Wanted: the 20 mm cup of a vacuum gripper for small flat parts, some with a light oil film. It works at -60 kPa and 0 to 60 °C, and holds 18.8 N straight or 9.4 N sideways at the point of slipping.

Take the lip's plane as zero, heights upward. A flat steel washer, 15.5 mm across, lies on top at 9.9 mm. From there a metal spigot of 8.3 mm diameter reaches down to 5.9 mm. A hollow screw seats on its end; the head is 11 mm across and fills 5.9 down to 2.9 mm. Washer and screw head clamp the cup between them, with a fixed 4 mm gap, and air passes through the screw. No leak is allowed along the spigot, and the screw must never touch the work. The lip may give by 2 mm. Yearly need: 10,000.

Oil on the work calls for nitrile, at 55 Shore A so that the lip follows the surface. The cup is compression moulded. Its widest line lies 0.6 mm over the lip, so the mould can part there and leave no flash on the sealing edge.

The lip touches on a 19.2 mm circle. From it the skirt thickens from about 0.7 mm to 2 mm at the hub, so the edge bends first.

The hollow is 2 mm deep. Its ceiling is a narrow flat ring round the screw's recess, 12 mm across outside. When the work is drawn up against the ceiling, the screw's head is still 0.9 mm away.

The hub is 15 mm wide and stays under the washer. Its web is moulded 4.7 mm thick and clamped to 4, a squeeze of 15% that the metal parts fix. The bore is 7.8 mm, 0.5 mm under the spigot, and seals on it. The recess is 10.7 mm wide and grips the 11 mm head.

The 9.4 N sideways is half the straight hold, a friction of 0.5, and only dry work gives that. On an oil film friction can fall to about 0.1: the cup then slips at about 1.9 N, 7.5 N short of the need. No cup of 20 mm can be counted on to make that up. At a friction of 0.1 it takes a straight hold of 94 N, and at -60 kPa that is a cup about 45 mm wide. Ribs inside the lip would let oil escape, but the lip itself must stay smooth to seal, and slides at 0.1 under its share of the load. Even with ribs that grip as on dry work, the whole stays under 9.4 N.

The lead engineer therefore has to choose: oily parts are wiped dry first, which gives the full 9.4 N, or they are moved so gently that the sideways load stays under 0.9 N, about half of what the cup then holds. Until that is settled, the limit of 0.9 N applies to every oily part.

The part in CadQuery (millimetres):

```python
"""Suction cup. Origin: the middle of the lip's plane."""

import cadquery as cq

CUP_D, CUP_H = 20, 9.9
HUB_D, HUB_R = 15, 2
SKIRT_H, SKIRT_R = 3.4, 0.5  # the crease between hub and skirt
LIP_H, LIP_D = 0.6, 19.2  # the blunt edge, and the circle that meets the work
CUP_DEPTH, CEILING_D = 2, 12  # the hollow
CUP_BORE, CUP_RECESS_D = 7.8, 10.7  # they seal on the shaft's spigot and hug the screw's head
CUP_WEB, CUP_SQUEEZE = 4, 0.7  # the web as clamped between screw head and washer, and what it has given: 15%
WASHER_T = 1.6
SPIGOT_L = WASHER_T + CUP_WEB
Z_FOOT = CUP_H + WASHER_T
Z_CUP_SCREW = Z_FOOT - SPIGOT_L

hub, recess, web_z = HUB_D / 2, CUP_RECESS_D / 2, Z_CUP_SCREW - CUP_SQUEEZE
cup = (
    cq.Workplane("XZ")
    .polyline([(LIP_D / 2, 0), (CUP_D / 2, LIP_H), (hub, SKIRT_H), (hub, CUP_H), (CUP_BORE / 2, CUP_H), (CUP_BORE / 2, web_z),
               (recess, web_z), (recess, CUP_DEPTH), (CEILING_D / 2, CUP_DEPTH)])
    .close()
    .revolve(360, (0, 0, 0), (0, 1, 0))
)
cup = cup.faces(">Z").edges(cq.selectors.RadiusNthSelector(-1)).fillet(HUB_R)
cup = cup.edges("%CIRCLE").edges(cq.selectors.NearestToPointSelector((0, 0, SKIRT_H))).fillet(SKIRT_R)

result = cup
```
